Six of these tie together the two long beams of a floor track for a heavy robot; 360 are needed a year. Measured from the track's centreline and the floor, the beams' inner faces stand 322 mm to either side and run from 35 to 235 mm high, with corners rounded to a 15 mm radius, and cable troughs rest on the member at a height of 122 mm, usually two of them meeting end to end over its middle, with fixing holes 25 mm to each side of that joint, 80 and 200 mm from the centreline, while an earth wire is attached 150 mm out on the other side. The rails lie inside the line of the feet, so the beams try to roll inwards, which bends each member with up to 4 kN m.

The member mainly resists bending, and both its ends meet upright beam faces. A box section does that with two square saw cuts and a bevel along the lower edge of each. I take S355, 100 wide, 80 high and 8 thick, cut to 644 mm.

Its section modulus is about 55 cm³, so 4 kN m gives some 70 MPa, which leaves room for the welds at its ends.

The bevels make room for the lower welds. The lower wall lies 42 to 50 mm above the floor, where the beam's corner curves away, so a square end would stand up to 2.3 mm off the beam there, on the side that the load pulls. Each lower edge therefore has a 45° bevel 6 mm deep, and the groove is welded full; the stress there stays under 100 MPa. The 2 mm of wall left above the bevel lie within 0.2 mm of the beam and close the groove's root.

The 100 mm side lies flat. Between the 16 mm corners it leaves a flat 68 mm wide, enough for screw rows 25 mm to each side of the middle. Four M8 threads take the troughs and a fifth the earth wire. The 8 mm wall gives each thread one diameter of depth, so no nuts are needed inside the closed box. The threads are cut after welding, when heat can no longer distort them.

The model, in CadQuery:

```python
"""Cross member, along y from the track's centreline, with the troughs on +y. z = 0 is its underside, 42 above the floor."""

import cadquery as cq

BEAM_W = 160
BEAM_Y = 402
BEAM_IN = BEAM_Y - BEAM_W / 2
MEMBER_W = 100
MEMBER_H = 80
MEMBER_WALL = 8
MEMBER_R = 16
MEMBER_BEVEL = 6  # at 45 degrees, on the lower edge of each end, where the beam's corner curves away; the groove is welded full
MEMBER_PITCH = 750
TROUGH_Y = 140
TROUGH_HOLES = (350, 60)
FRAME_EARTH = (0, -150)
TAP = 8


def bar(w, h, r):
    return cq.Workplane("XY").box(w, 2 * BEAM_IN, h).edges("|Y").fillet(r).translate((0, 0, MEMBER_H / 2))


blank = bar(MEMBER_W, MEMBER_H, MEMBER_R).cut(
    bar(MEMBER_W - 2 * MEMBER_WALL, MEMBER_H - 2 * MEMBER_WALL, MEMBER_R - MEMBER_WALL)
)

bevel = (
    cq.Workplane("YZ")
    .polyline([(BEAM_IN - MEMBER_BEVEL - 1, -1), (BEAM_IN + 1, -1), (BEAM_IN + 1, MEMBER_BEVEL + 1)])
    .close()
    .extrude(MEMBER_W, both=True)
)

hole_x = MEMBER_PITCH / 2 - TROUGH_HOLES[0]
trough_holes = [(x, TROUGH_Y + y) for x in (-hole_x, hole_x) for y in (-TROUGH_HOLES[1], TROUGH_HOLES[1])]
holes = (
    cq.Workplane("XY", origin=(0, 0, MEMBER_H))
    .pushPoints([*trough_holes, FRAME_EARTH])
    .circle(TAP / 2)
    .extrude(-2 * MEMBER_WALL)
)

result = blank.cut(bevel).cut(bevel.mirror("XZ")).cut(holes)
```
